This is the lower floor of a small quadcopter. It clamps four arms from below and carries the camera housing. Datum: craft centre, nose towards -y.

- Arms: 6 mm thick, running out at 37° from the x axis, undersides 5 mm above the ground.
- M3 screws from below at (±25, ±22), (±15.25, ±15.25) and (0, 0) for the arms; (±10.5, -32) and (0, -77.5) for the housing.
- Screw heads are 5.7 mm across and 1.65 mm high, and must stay off the ground. Only the screw at (0, -77.5) is countersunk, flush in a bumper that lies under the plate's nose.
- The housing's foot is 31 mm wide, from y = -29 to a rounded nose at -85.5. Nothing may stand out past it.
- Each motor lifts 14 N at 112.5 mm from the centre. This presses about 94 N onto the plate at each (±15.25, ±15.25) screw.
- Dry outdoor use, grit. 300 a year.

The plate has 5 mm between arm and ground, and the screw heads take 1.65 mm of it. At 2.5 mm thick it leaves 0.85 mm under the heads.

I rout it from phenolic laminate: flat, light and non-conducting, with all twelve 3.2 mm holes and the outline cut in one set-up. Under an outer screw's head, 94 + 14 = 108 N on 17.5 mm² is 6.2 MPa, which the laminate bears easily.

Four ears follow the arms to 39 mm from the centre. That leaves 4.2 mm of material beyond each outer screw hole and supports the arm past its screw.

The nose strip is 30 mm wide and ends at about y = -84.2, so it stays inside the housing's outline. A tapered window is cut in the strip between the housing screws. The rear edge stops at y = 21 between the ears, as nothing behind it needs a lower floor.

The model, in FreeCAD:

```python
"""Front plate. z = 0 is its underside, 2.5 mm above the ground."""

import math
import FreeCAD as App
import Part
from FreeCAD import Vector

PLATE_T = 2.5
M3_HOLE = 3.2
STACK_PITCH = 30.5  # standard flight stack, M3
ARM_SCREW = (25, 22)
FRONT_POST = (10.5, -32)
ARM_ANGLE = 37
WAIST = 22
WAIST_R = 20
EAR_END = 39
TONGUE_HALF = 15
PIVOT_Y = -65
CHIN_NOSE = -20.5
CHIN_CORNER = -16.5
CHIN_SCREW = -12.5
CORNERS = [(1, -1), (-1, -1), (-1, 1), (1, 1)]  # front left, front right, rear right, rear left


def turned(x, y, angle):
    c, s = math.cos(math.radians(angle)), math.sin(math.radians(angle))
    return x * c - y * s, x * s + y * c


def off_arm(u, w):
    """A place on the rear left arm, as x and y."""
    return turned(u, w, ARM_ANGLE)


def four(x, y):
    return [(a * x, b * y) for a, b in CORNERS]


def pair(x, y):
    return [(x, y), (-x, y)]


def rounded(corners):
    """A face through corners (x, y, radius)."""
    points = [Vector(x, y, 0) for x, y, r in corners]
    arcs = []
    for i, (x, y, r) in enumerate(corners):
        p = points[i]
        to_last = (points[i - 1] - p).normalize()
        to_next = (points(i + 1) if callable(points) else points[(i + 1) % len(points)]) - p
        to_next.normalize()
        half = to_last.getAngle(to_next) / 2
        inward = (to_last + to_next).normalize()
        setback = r / math.tan(half)
        start = p + to_last * setback
        middle = p + inward * (r / math.sin(half) - r)
        end = p + to_next * setback
        arcs.append((start, middle, end))
    edges = []
    for i, (start, middle, end) in enumerate(arcs):
        edges.append(Part.Arc(start, middle, end).toShape())
        edges.append(Part.LineSegment(end, arcs[(i + 1) % len(arcs)][0]).toShape())
    return Part.Face(Part.Wire(edges))


def both_sides(corners):
    return corners + [(-x, y, r) for x, y, r in reversed(corners) if x]


STACK_HOLES = four(STACK_PITCH / 2, STACK_PITCH / 2)
ARM_HOLES = four(*ARM_SCREW)
NUT_HOLES = [*ARM_HOLES, *STACK_HOLES, (0, 0)]
WAIST_CORNER = (WAIST, WAIST_R * math.tan(math.radians(45 - ARM_ANGLE / 2)), WAIST_R - 0.5)
EAR = [WAIST_CORNER, (*off_arm(EAR_END, -4.9), 3.5), (*off_arm(EAR_END, 8.6), 4.5)]  # under the rear left arm
FRONT_EAR = [(x, -y, r) for x, y, r in reversed(EAR)]


def front_plate_outline():
    return rounded(both_sides([(0, PIVOT_Y + CHIN_NOSE, 30), (TONGUE_HALF, PIVOT_Y + CHIN_CORNER + 0.5, 6), (TONGUE_HALF, -26, 2.5), *FRONT_EAR, *EAR, (13, 21, 4)]))


def front_plate_windows():
    return [rounded(both_sides([(4, -66, 2), (8, -44, 2)]))]


FRONT_PLATE_HOLES = [*NUT_HOLES, *pair(*FRONT_POST), (0, PIVOT_Y + CHIN_SCREW)]

plate = front_plate_outline().extrude(Vector(0, 0, PLATE_T))
windows = [w.extrude(Vector(0, 0, PLATE_T)) for w in front_plate_windows()]
holes = [Part.makeCylinder(M3_HOLE / 2, PLATE_T + 2, Vector(x, y, -1)) for x, y in FRONT_PLATE_HOLES]

result = plate.cut(windows + holes)
Part.show(result)
```
